This part holds a UV spot lamp's clamp off the side of a lifting plate, so that the beam meets the joint.

Datum: the point on the lifting plate's face opposite the middle of the clamp.

- The clamp's flat back must stand 17 mm from the plate and parallel to it.
- Clamp: back face 32 mm wide and 14 mm high, held by two M4 screws that pass through it 10 mm to each side of its middle and reach 9.5 mm beyond its back.
- Lifting plate: 10 mm aluminium, which may be tapped anywhere within 8 mm of the datum. Its nearest edge passes 13 mm from the datum, and the spacer may overhang it.
- Clamp and lamp weigh 0.06 kg together and ride up and down 50 mm each cycle.
- The clamp must come off without disturbing the spacer.
- Quantity: 12 yearly, used indoors.

Separate screws for clamp and spacer let the lamp come off alone. The two pairs form a cross: the clamp's M4 threads lie 10 mm to each side of the middle, and the spacer's own M4 screws 7.5 mm above and below it.

The clamp partly covers those second heads, so they sit in 4.5 mm deep counterbores, half a millimetre below the face. The 8 mm counterbores set the height: a 28 mm block keeps 2.5 mm of metal outside them. Its width follows the clamp at 32 mm.

The 17 mm gap is solid 6061-T6, milled with parallel faces. The clamp's threads run right through it, which avoids blind tapping. At 0.06 kg there is no strength question, and a block this small gains nothing from pockets.

The part in FreeCAD (millimetres):

```python
"""Spot spacer. The origin is the spot that the lamp lights, with the beam along z; the brief's datum lies at (-38, 0, 54), and x leads from the lifting plate to the clamp."""

import FreeCAD as App
import Part
from FreeCAD import Vector

X = Vector(1, 0, 0)
CLEARANCE = {4: 4.5}
COUNTERBORE = {4: 8}


class Span:
    """The room of a piece in the frame of its unit: from and to along x, y and z."""

    def __init__(self, x, y, z):
        self.x, self.y, self.z = x, y, z
        (self.x0, self.x1), (self.y0, self.y1), (self.z0, self.z1) = x, y, z
        self.zm = sum(z) / 2
        self.dx, self.dy, self.dz = (high - low for low, high in (x, y, z))


def about(middle, width):
    return (middle - width / 2, middle + width / 2)


SPOT_CLAMP = Span((-21, 14), about(0, 32), about(54, 14))
SPOT_CLAMP_SCREWS = [Vector(SPOT_CLAMP.x0, y, SPOT_CLAMP.zm) for y in about(0, 20)]
BLOCK_R = 180
LIFT_PLATE_X1 = -218
SPOT_SPACER = Span((LIFT_PLATE_X1 + BLOCK_R, SPOT_CLAMP.x0), SPOT_CLAMP.y, about(SPOT_CLAMP.zm, 28))
SPOT_SPACER_SCREWS = [Vector(SPOT_SPACER.x0, 0, z) for z in about(SPOT_SPACER.zm, 15)]


def blank(room):
    return Part.makeBox(room.dx, room.dy, room.dz, Vector(room.x0, room.y0, room.z0))


def drilled(points, way, d, depth):
    return [Part.makeCylinder(d / 2, depth, p, way) for p in points]


def clearance(points, way, d, thick):
    """The holes of a joint in the piece that is clamped; the heads lie flush."""
    sink = d + 0.5
    tops = [p + way * thick for p in points]
    return drilled(points, way, CLEARANCE[d], thick) + drilled(tops, -way, COUNTERBORE[d], sink)


def tapped(points, way, d, through):
    """The threads of a joint, through a wall of that thickness."""
    return drilled(points, -way, d, through)


spacer = blank(SPOT_SPACER)
spacer = spacer.cut(clearance(SPOT_SPACER_SCREWS, X, 4, SPOT_SPACER.dx))
spacer = spacer.cut(tapped(SPOT_CLAMP_SCREWS, X, 4, through=SPOT_SPACER.dx))

result = spacer.removeSplitter()
Part.show(result)
```
